This piece closes the left wing of a 7.8 kg survey drone and carries the last of its lift: 30 N upward in a 4 g pull-up, centred 140 mm outside the joint. At the joint the wing is 177 mm deep from front to back and 22.5 thick. Measured aft from the leading edge there, a carbon spar tube of 16 mm stands out at 69 mm, on the section's middle line; it sweeps back 10° and reaches 96 mm beyond the joint. The wing's end face also has a hole of 5.2 mm, 5.5 deep and parallel to the spar, at 21 mm, also on the middle line. The tip may extend up to 450 mm from the joint. It flies in sun and light rain, and 100 a year are wanted.

Smooth outside, light inside and slipped over a spar: I sinter it in PA12 with a 0.9 mm skin, span upright, so that each layer is a wing section.

The tip is 336 mm long. Its chord shrinks toward the end, so the lift fades out, and it curves back and rises 8 mm. Two bosses hold the spar, one at the joint and one about 83 mm farther out. The lift's moment, 30 N × 0.14 m = 4.2 N m, reaches them as a couple of roughly 50 N. The outer boss is 10 mm wide and has a glue groove with a port from below, since the tube goes in dry with 0.2 mm a side.

Two ribs and a web along the spar line support the skin. A 5 mm peg in the wing's hole stops the tip from turning on the round spar. Windows in ribs and end face let the powder out.

The model, in build123d:

```python
"""Left wing tip, drawn in place on the drone: x runs outboard from the drone's middle, y aft, z up.

The joint lies at x = 812, and the leading edge there at y = -2, z = 206.
"""

import math
from bisect import bisect
from functools import cache
from build123d import *

ADD = Mode.ADD
CUT = Mode.SUBTRACT
HALF_SPAN = 1148
SEAM_X = 313  # the outer wings part here
NOSE_Y = -224  # the nose cap parts here
END_Y = 470
FUSELAGE = [  # y, half width, half height, height of the middle, size of the blend into the wing
    (-361, 0, 0, 206, 56),
    (-300, 78, 54, 204, 62),
    (NOSE_Y, 97, 72, 202, 78),
    (-72, 116, 88, 195, 84),
    (126, 101, 83, 181, 66),
    (230, 75, 67, 174, 50),
    (340, 51, 47, 177, 34),
    (END_Y, 29, 22, 184, 18),
]
WING_ROOT = [  # x, leading edge, trailing edge, thickness, height of the trailing edge
    (0, -255, 560, 80, 172),
    (60, -228, 372, 68, 173),
    (100, -200, 258, 58, 175),
    (140, -167, 188, 48, 180),
    (200, -126, 138, 36, 188),
    (270, -110, 116, 29, 194),
    (SEAM_X, -108, 114, 28, 196),
]
LEAD_Z, CAMBER = 206, 0.04
LEAD_SWEEP, TRAIL_SWEEP = 12, 7
TIP_X = 925  # the tip starts to sweep back and rise
TIP_LEAD, TIP_HOOK, TIP_TRAIL, TIP_RISE = 120, 38, 27, 8
EDGE = 0.9  # trailing edges are this thick
BOOM_X = 291
SKIN = 0.9
TUBE_FIT, PORT_D, PORT_GROOVE = 0.2, 2.5, 0.5  # a side round a long tube; adhesive is injected from below into a groove in each hidden boss
PANEL_X = 812
WING_SPAR_D, WING_SPAR_AT, WING_SPAR_X = 16, 0.39, (396, 905)  # fraction of the chord, ends
TIP_RIBS = (895, 980)
PORTED_BOSS = 10  # width of the outer spar bosses, which enclose their slanting glue grooves
WING_WINDOWS = (0.28, 0.495, 0.65)
TIP_PEG_AT = 0.12


def cos(degrees):
    return math.cos(math.radians(degrees))


def tan(degrees):
    return math.tan(math.radians(degrees))


def steps(first, last, count):
    return [first + (last - first) * k / count for k in range(count + 1)]


def faired(places, values, taut=False):
    """A batten through the values, straight beyond its ends; a taut one never overshoots."""
    gaps = [b - a for a, b in zip(places, places[1:])]
    rates = [(b - a) / gap for a, b, gap in zip(values, values[1:], gaps)]
    slopes = [rates[0], *(2 * p * q / (p + q) if p * q > 0 else 0 for p, q in zip(rates, rates[1:])), rates[-1]]
    for _ in range(0 if taut else 30):
        slopes[0], slopes[-1] = (3 * rates[0] - slopes[1]) / 2, (3 * rates[-1] - slopes[-2]) / 2
        for k in range(1, len(gaps)):
            slopes[k] = (gaps[k] * (3 * rates[k - 1] - slopes[k - 1]) + gaps[k - 1] * (3 * rates[k] - slopes[k + 1])) / (2 * (gaps[k] + gaps[k - 1]))

    def value(place):
        k = bisect(places, place) - 1
        if not 0 <= k < len(gaps):
            k = max(k, 0)
            return values[k] + slopes[k] * (place - places[k])
        t = (place - places[k]) / gaps[k]
        return values[k] + (values[k + 1] - values[k]) * t * t * (3 - 2 * t) + gaps[k] * t * (1 - t) * (slopes[k] * (1 - t) - slopes[k + 1] * t)

    return value


def last_inside(inside, start, end):
    """Walks from start toward end for as long as inside(place) holds."""
    for _ in range(26):
        middle = (start + end) / 2
        start, end = (middle, end) if inside(middle) else (start, middle)
    return start


def lofted(rows):
    """A solid through sections, each a row of points in a plane; a row that stays open is shut by a straight edge."""
    skin = Face.make_surface_from_array_of_points(rows, tol=0.02, min_deg=3)
    rim = lambda point: min(skin.edges(), key=lambda edge: edge.distance_to(point))
    faces, ends = [skin], [[rim(row[len(row) // 2])] for row in (rows[0], rows[-1])]
    if rows[0][0] != rows[0][-1]:
        faces.append(Face.make_surface_from_curves(rim(rows[1][0]), rim(rows[1][-1]).reversed()))
        ends = [[edge, Edge.make_line(edge @ 1, edge @ 0)] for edge, in ends]
    return Solid(Shell(faces + [Face(Wire(end)) for end in ends]))


def aerofoil(s):
    """Signed square of the half thickness at the fraction s of the chord, for a thickness of 1 (NACA four-digit family)."""
    return s * (1 - s) * abs(1 - s) * (1.39 - 0.26 * min(s, 1)) ** 2


def sunk(square, a, b, depth):
    """The square of a half thickness, taken at that depth under the skin."""
    here = square(a, b)
    if not depth:
        return here
    steep = (square(a + 0.5, b) - square(a - 0.5, b)) ** 2 / 4 + (square(a, b + 0.5) - square(a, b - 0.5)) ** 2 / 4
    reach = math.sqrt(max(here + steep, 0)) - depth
    return reach * abs(reach) - steep


def foil_section(square, point, a, inside_y, depth, count=18):
    """The outline at station a, from the trailing edge over the top and back along the bottom."""
    lead = last_inside(lambda y: sunk(square, a, y, depth) > 0, inside_y, inside_y - 450)
    trail = last_inside(lambda y: sunk(square, a, y, depth) > (EDGE / 2 + 0.6 * depth) ** 2, inside_y, inside_y + 700)
    chord = [(lead + (trail - lead) * (1 - cos(turn)) / 2, turn) for turn in steps(-180, 180, 2 * count)]
    return [point(a, y, -math.copysign(math.sqrt(max(sunk(square, a, y, depth), 0)), turn) if turn else 0) for y, turn in chord]


stations, widths, heights, middles, blends = zip(*FUSELAGE)
body_height2, body_middle, body_blend = (faired(stations, values) for values in ([h * h for h in heights], middles, blends))
body_ratio = faired(stations[1:], [h / w for h, w in zip(heights[1:], widths[1:])])
root_lines = [faired([row[0] for row in WING_ROOT], [row[k] for row in WING_ROOT]) for k in (1, 2, 3, 4)]


@cache
def wing_row(x):
    """Leading edge, trailing edge, thickness, heights of both edges and camber of the wing at x."""
    _, lead, trail, thick, trail_z = WING_ROOT[-1]
    chord = trail - lead
    if x <= SEAM_X:
        lead, trail, thick, trail_z = (line(x + max(30 - x, 0) ** 3 / 2700) for line in root_lines)
        return lead, trail, thick, LEAD_Z, trail_z, CAMBER * chord
    out, tip = x - SEAM_X, max(x - TIP_X, 0) / (HALF_SPAN - TIP_X)
    lead += out * tan(LEAD_SWEEP) + TIP_LEAD * tip**2 + TIP_HOOK * tip**12
    trail += out * tan(TRAIL_SWEEP) + TIP_TRAIL * tip**2
    taper, lead_z = (trail - lead) / chord, LEAD_Z + TIP_RISE * tip**2
    return lead, trail, thick * taper, lead_z, lead_z + (trail_z - LEAD_Z) * taper, CAMBER * chord * taper


def chord_y(x, s):
    lead, trail, *_ = wing_row(abs(x))
    return lead + (trail - lead) * s


def skin_square(x, y):
    """Square of the half thickness of wing and fuselage, blended into one."""
    lead, trail, thick, *_ = wing_row(abs(x))
    wing = aerofoil((y - lead) / (trail - lead)) * thick**2
    if abs(x) > BOOM_X:
        return wing
    fuselage, blend = body_height2(y) - (body_ratio(y) * x) ** 2, body_blend(y) ** 2
    return max(wing, fuselage) + max(blend - abs(wing - fuselage), 0) ** 3 / (6 * blend**2)


def skin_point(x, y, half=0):
    """The point that lies `half` above the camber surface."""
    lead, trail, _, lead_z, trail_z, camber = wing_row(abs(x))
    s, share = (y - lead) / (trail - lead), min(max(abs(x) - 40, 0) / 140, 1)
    share = share * share * (3 - 2 * share)
    return Vector(x, y, body_middle(y) * (1 - share) + (lead_z + (trail_z - lead_z) * s + 4 * camber * s * (1 - s)) * share + half)


def skin_loft(places, depth=0, count=18):
    return lofted([foil_section(skin_square, skin_point, x, chord_y(x, 0.3), depth, count) for x in places])


def block(xs, ys, zs, mode=ADD):
    """A box between limits; a single number stands for that width about 0."""
    limits = [sorted(v) if isinstance(v, tuple) else (-v / 2, v / 2) for v in (xs, ys, zs)]
    with Locations(tuple(sum(v) / 2 for v in limits)):
        Box(*(high - low for low, high in limits), mode=mode)


def barrel(d, ends, axis="z", at=(0, 0), mode=ADD):
    """A cylinder along an axis between two ends; `at` gives the other two coordinates."""
    centre = list(at)
    centre.insert("xyz".index(axis), sum(ends) / 2)
    with Locations(tuple(centre)):
        Cylinder(d / 2, abs(ends[1] - ends[0]), rotation={"x": (0, 90, 0), "y": (90, 0, 0), "z": (0, 0, 0)}[axis], mode=mode)


def turned(points, mode=ADD):
    """A profile of radius and height, revolved about z."""
    add(Solid.revolve(Face(Wire.make_polygon([(r, 0, z) for r, z in points])), 360, Axis.Z), mode=mode)


def facing(point, way):
    return Plane(point, z_dir=way).location


SPAR_ENDS = [skin_point(x, chord_y(x, WING_SPAR_AT)) for x in (WING_SPAR_X[0], TIP_X)]
WING_SPAR = facing(SPAR_ENDS[0], SPAR_ENDS[1] - SPAR_ENDS[0])
WING_SPAR_LONG = round((WING_SPAR_X[1] - WING_SPAR_X[0]) / (SPAR_ENDS[1] - SPAR_ENDS[0]).normalized().X, -1)


def peg(d, long):
    turned([(0, 1), (d / 2, 1), (d / 2, 0.5 - long), (d / 2 - 0.5, -long), (0, -long)])


def glue_port(d, point, along, mode=ADD):
    """A groove round a tube of that size, and the hole that leads up to it through the lower skin."""
    with Locations(Plane(point, x_dir=(0, 0, -1), z_dir=along)):
        barrel(d + 2 * (TUBE_FIT + PORT_GROOVE), (-PORT_D / 2 - 0.25, PORT_D / 2 + 0.25), mode=mode)
        barrel(PORT_D, (0, 25), "x", mode=mode)


def rib_windows(x, fractions):
    for s in fractions:
        y = chord_y(x, s)
        barrel(round(1.2 * math.sqrt(skin_square(x, y))), (x - 3, x + 3), "x", (y, skin_point(x, y).Z), CUT)


PEG_D = 5
PEG_LONG = 5


def spar_point(x):
    first, last = SPAR_ENDS
    return first + (last - first) * (x - first.X) / (last.X - first.X)


def spar_boss(x, half=3):
    y = chord_y(x, WING_SPAR_AT)
    block((x - half, x + half), (y - WING_SPAR_D / 2 - 2.5, y + WING_SPAR_D / 2 + 2.5), (180, 240))


def spar_port(x):
    glue_port(WING_SPAR_D, spar_point(x), SPAR_ENDS[1] - SPAR_ENDS[0])


def wing_web(s, xs):
    """From skin to skin along that fraction of the chord."""
    first, last = (Vector(x, chord_y(x, s)) for x in xs)
    with Locations(Plane(first, x_dir=last - first, z_dir=(0, 0, 1))):
        block((0, (last - first).length), SKIN, (180, 240))


def tip_peg():
    return facing(skin_point(PANEL_X, chord_y(PANEL_X, TIP_PEG_AT)), SPAR_ENDS[1] - SPAR_ENDS[0])


@cache
def make_left_wing_tip():
    places = [*steps(PANEL_X, 1092, 10), 1110, 1124, 1134, 1141, 1145, HALF_SPAN]
    with BuildPart() as fittings:
        for x in TIP_RIBS:
            block((x - SKIN / 2, x + SKIN / 2), (chord_y(x, -0.1), chord_y(x, 1)), (180, 240))
            rib_windows(x, (0.18, 0.56, 0.7))
        wing_web(WING_SPAR_AT, (PANEL_X, TIP_RIBS[1]))
        spar_boss(PANEL_X + 3)
        spar_boss(TIP_RIBS[0], PORTED_BOSS / 2)
        with Locations(tip_peg()):
            barrel(8, (-1, 3))
    with BuildPart() as room:
        add(skin_loft([PANEL_X + SKIN, *places[1:13]], SKIN))
        add(fittings.part, mode=CUT)
    with BuildPart() as holes:
        with Locations(WING_SPAR):
            barrel(WING_SPAR_D + 2 * TUBE_FIT, (0, WING_SPAR_LONG + 1))
        spar_port(TIP_RIBS[0])
    with BuildPart() as tip:
        add(skin_loft(places))
        add(room.part, mode=CUT)
        add(holes.part, mode=CUT)
        rib_windows(PANEL_X, WING_WINDOWS)
        with Locations(tip_peg()):
            peg(PEG_D, PEG_LONG)
    return tip.part


result = make_left_wing_tip()
```
